Needed: 200 a year of the fixed body of a two-piston air slide, for dry air at 0.7 MPa, proof 1.05 MPa. Datum: x from the rod end, y from the centre plane, z from the mounting face.

- Pistons: 5.9 mm, with O-rings 6.3 mm across, at y ±6.5, z 5.3. They enter from the rear. Their seals travel between x 17 and 39.
- Closures at both ends: 6.94 mm plugs with seals 7.4 mm across, held by retaining rings for 8 mm bores.
- Air: M3 fittings at y 16, x 14.5 and 41; each feeds both bores.
- Guide rail: 6.4 mm wide, underside at z 10.2, M2 screws at x 3.5, 19.5 and 35.5, y 0. A table moves above z 11.7.
- Mount: M4 at x 10.5 and 45.5, y 0; 2.5 mm dowels at the same face, x 10.5 and 30, y -11.4.
- Stop bracket: M2.5 at y 16, x 5, z 2.8 and 8.2.
- A 4 mm round switch on the other side.

Low seal drag and many accurate holes point to 6061-T6 milled from bar, clear anodised, with the bores polished afterwards.

The bores are 6 mm. One 2 mm drilling at each end, made from the switch side, joins the two, so one fitting serves two pistons. Pressed balls close the outer mouths. The rear drilling opens into an undercut 7.5 mm across, inside a 6.6 mm chamber, so a piston seal passes its edges without touching. A 30° cone then leads the seal into the bore.

Each end has an 8 mm mouth with the ring groove in it. The 7.4 mm closure seal passes that groove freely, and a 20° cone squeezes it down into the 7 mm seat.

All mounting and rail screws lie on the centre line between the bores. The switch sits in a 4.2 mm keyhole groove with a 3.2 mm mouth. The body is 10.7 mm high, which leaves 1 mm under the table.

CAD program (CadQuery, mm):

```python
"""Slide body."""

import cadquery as cq
from math import cos, radians, sin, tan

PITCH = {1.6: 0.35, 2: 0.4, 2.5: 0.45, 3: 0.5, 4: 0.7}  # ISO 261 coarse
CLEARANCE = {2: 2.2, 2.5: 2.7, 3: 3.2, 4: 4.3}  # ISO 273 fine
COUNTERBORE = {2: 4, 2.5: 4.8, 3: 5.8}
DRILL_POINT = 140
LEAD_IN, REAM_STOCK, REAM_ROOM = 0.3, 0.2, 0.5
DOWEL_D = 2.5
DOWEL_IN = 4
DOWEL_MOUTH = 3
DOWEL_PRESS = 2.485
PASSAGE_D = 2
BALL_SEAT_D = 2.45
BALL_SEAT_L = 2.8
SLIDE_W = 32
SIDE = SLIDE_W / 2
BODY_L, BODY_H = 51.5, 10.7
BORE_D, BORE_Y, BORE_Z = 6, 6.5, 5.3
SEAT_D, SEAT_L = 7, 6.5  # closure seats
MOUTH_D, MOUTH_L = 8, 2.3
SEAL_LEAD_D, SEAL_LEAD_ANGLE, SEAL_LEAD_R = 7.7, 20, 1
SEAL_LEAD_L = (SEAL_LEAD_D - SEAT_D) / 2 / tan(radians(SEAL_LEAD_ANGLE))
CHAMBER_D, CHAMBER_L = 6.6, 11.6
BORE_LEAD_ANGLE = 30  # a cone at the chamber's floor leads the piston's seal into the bore
BORE_LEAD_POINT = CHAMBER_D / 2 / tan(radians(BORE_LEAD_ANGLE))
UNDERCUT_D, UNDERCUT_W = 7.5, 2.5  # the rear port opens here, clear of the piston's seal on its way in
RING_GROOVE_D, RING_GROOVE_AT, RING_GROOVE_W = 8.4, 0.8, 0.5  # for an ANSI B27.7 3BM1-8 internal retaining ring
RELIEF_Y, RELIEF_W, RELIEF_DEPTH = 8.2, 5.6, 0.3
MOUNT_X = (10.5, 45.5)
LOCATOR_X, LOCATOR_Y, LOCATOR_D, LOCATOR_DEPTH = (10.5, 30), 11.6, 3, 2.5
BASE_DOWELS = [(x, -11.4) for x in LOCATOR_X]
PORT_X, PORT_THREAD, PORT_D, PORT_DEPTH = (14.5, 41), 3.8, 1.2, 7.5  # M3 x 0.5 air ports
PASSAGE_Z, PASSAGE_L = 3.4, 21
SWITCH_Y, SWITCH_Z, SWITCH_GROOVE_D, SWITCH_MOUTH = -13.4, 7.4, 4.2, 3.2  # 4 mm round switch groove
RAIL_SEAT_W = 6.45
RAIL_SUNK = 0.5
RAIL_SCREW_X = (3.5, 19.5, 35.5)
RAIL_SCREW_SUNK = 4
RAIL_Z = BODY_H - RAIL_SUNK
ADJUSTER_X = 5
ADJUSTER_OUT = 10.5
ADJUSTER_SCREW_Z = (2.8, 8.2)
HEAD_SUNK = 2.5  # counterbore depth of the M2.5 screws
PX = (1, 0, 0)
NX = (-1, 0, 0)
PY = (0, 1, 0)
NY = (0, -1, 0)
NZ = (0, 0, -1)


def cut_holes(body, way, points, tool):
    """Cut the tool into a face that looks that way, at each point."""
    for p in points:
        plane = cq.Plane(origin=p, xDir=PY if way[0] else PX, normal=way)
        body = body.cut(tool.val().moved(plane.location))
    return body


def point_length(d):
    return d / 2 / tan(radians(DRILL_POINT / 2))


def tap_drill(size):
    return round(size - PITCH[size], 2)


def tap_drill_depth(size, thread):
    return round(thread + 1.5 * PITCH[size] + 0.1, 1)


def thread_depth(size, length, grip):
    """Tapped depth for a screw of that length through that grip."""
    return round(length - grip + 1.5 * PITCH[size] + 0.1, 1)


def cone(d, length, way=NZ):
    return cq.Workplane(obj=cq.Solid.makeCone(d / 2, 0, length, cq.Vector(0, 0, 0), cq.Vector(*way)))


def flat_hole(d, depth):
    return cq.Workplane("XY").circle(d / 2).extrude(-depth)


def drilled(d, depth):
    return flat_hole(d, depth).union(cone(d, point_length(d)).translate((0, 0, -depth)))


def tapped(size, thread):
    return flat_hole(size, thread).union(drilled(tap_drill(size), tap_drill_depth(size, thread)))


def countersunk(d):
    return cone(d, d / 2)


def counterbored(size, sunk, through):
    return flat_hole(COUNTERBORE[size], sunk).union(flat_hole(CLEARANCE[size], through))


def dowel_hole(d, depth):
    return (
        flat_hole(d, depth)
        .union(flat_hole(DOWEL_D - REAM_STOCK, depth + REAM_ROOM))
        .union(countersunk(DOWEL_MOUTH))
    )


ADJUSTER_THREAD = thread_depth(2.5, 12, ADJUSTER_OUT - HEAD_SUNK)

# the seal's lead runs into the seat through an arc tangent to both
lead_turn = radians(SEAL_LEAD_ANGLE)
arc_x = SEAT_D / 2 + SEAL_LEAD_R
arc_z = -MOUTH_L - SEAL_LEAD_L - SEAL_LEAD_R * tan(lead_turn / 2)
seat = (
    cq.Workplane("XZ")
    .moveTo(0, -MOUTH_L)
    .lineTo(SEAL_LEAD_D / 2, -MOUTH_L)
    .lineTo(arc_x - SEAL_LEAD_R * cos(lead_turn), arc_z + SEAL_LEAD_R * sin(lead_turn))
    .threePointArc(
        (arc_x - SEAL_LEAD_R * cos(lead_turn / 2), arc_z + SEAL_LEAD_R * sin(lead_turn / 2)),
        (SEAT_D / 2, arc_z),
    )
    .lineTo(SEAT_D / 2, -SEAT_L)
    .lineTo(0, -SEAT_L)
    .close()
    .revolve(360, (0, 0, 0), (0, 1, 0))
)

reliefs = (
    cq.Workplane("XY")
    .pushPoints([(0, -RELIEF_Y), (0, RELIEF_Y)])
    .box(BODY_L, RELIEF_W, RELIEF_DEPTH, centered=(False, True, False))
)
rail_seat = (
    cq.Workplane("XY", origin=(0, 0, RAIL_Z))
    .box(BODY_L, RAIL_SEAT_W, RAIL_SUNK, centered=(False, True, False))
)
switch_mouth = (
    cq.Workplane("XY", origin=(0, -SIDE, SWITCH_Z))
    .box(BODY_L, SIDE + SWITCH_Y, SWITCH_MOUTH, centered=(False, False, True))
)
switch_groove = (
    cq.Workplane("YZ")
    .pushPoints([(SWITCH_Y, SWITCH_Z)])
    .circle(SWITCH_GROOVE_D / 2)
    .extrude(BODY_L)
)
bores = (
    cq.Workplane("YZ")
    .pushPoints([(-BORE_Y, BORE_Z), (BORE_Y, BORE_Z)])
    .circle(BORE_D / 2)
    .extrude(BODY_L)
)

body = (
    cq.Workplane("XY")
    .box(BODY_L, SLIDE_W, BODY_H, centered=(False, True, False))
    .cut(reliefs)
    .cut(rail_seat)
    .cut(switch_mouth)
    .cut(switch_groove)
    .cut(bores)
)

for way, x, mouth in ((NX, 0, SEAT_L), (PX, BODY_L, CHAMBER_L)):
    closure = (
        flat_hole(CHAMBER_D, mouth)
        .union(flat_hole(MOUTH_D, MOUTH_L))
        .union(seat)
        .union(countersunk(MOUTH_D + 2 * LEAD_IN))
        .union(flat_hole(RING_GROOVE_D, RING_GROOVE_W).translate((0, 0, -RING_GROOVE_AT)))
        .union(countersunk(CHAMBER_D).translate((0, 0, -mouth)))
    )
    body = cut_holes(body, way, [(x, y, BORE_Z) for y in (-BORE_Y, BORE_Y)], closure)

undercut = flat_hole(UNDERCUT_D, UNDERCUT_W).union(cone(CHAMBER_D, BORE_LEAD_POINT, (0, 0, 1)))
body = cut_holes(body, NX, [(BODY_L - CHAMBER_L, y, BORE_Z) for y in (-BORE_Y, BORE_Y)], undercut)

body = cut_holes(body, NZ, [(x, 0, 0) for x in MOUNT_X], flat_hole(4, BODY_H))
body = cut_holes(body, NZ, [(x, 0, 0) for x in RAIL_SCREW_X], counterbored(2, RAIL_SCREW_SUNK, BODY_H))
body = cut_holes(body, NZ, [(x, LOCATOR_Y, 0) for x in LOCATOR_X], flat_hole(LOCATOR_D, LOCATOR_DEPTH))
body = cut_holes(body, NZ, [(x, y, 0) for x, y in BASE_DOWELS], dowel_hole(DOWEL_PRESS, DOWEL_IN))

port = tapped(3, PORT_THREAD).union(drilled(PORT_D, PORT_DEPTH))
body = cut_holes(body, PY, [(x, SIDE, BORE_Z) for x in PORT_X], port)
body = cut_holes(body, PY, [(ADJUSTER_X, SIDE, z) for z in ADJUSTER_SCREW_Z], tapped(2.5, ADJUSTER_THREAD))

passage = (
    drilled(PASSAGE_D, PASSAGE_L)
    .union(flat_hole(BALL_SEAT_D, BALL_SEAT_L))
    .union(countersunk(BALL_SEAT_D + LEAD_IN))
)
body = cut_holes(body, NY, [(x, -SIDE, PASSAGE_Z) for x in PORT_X], passage)

result = body
```
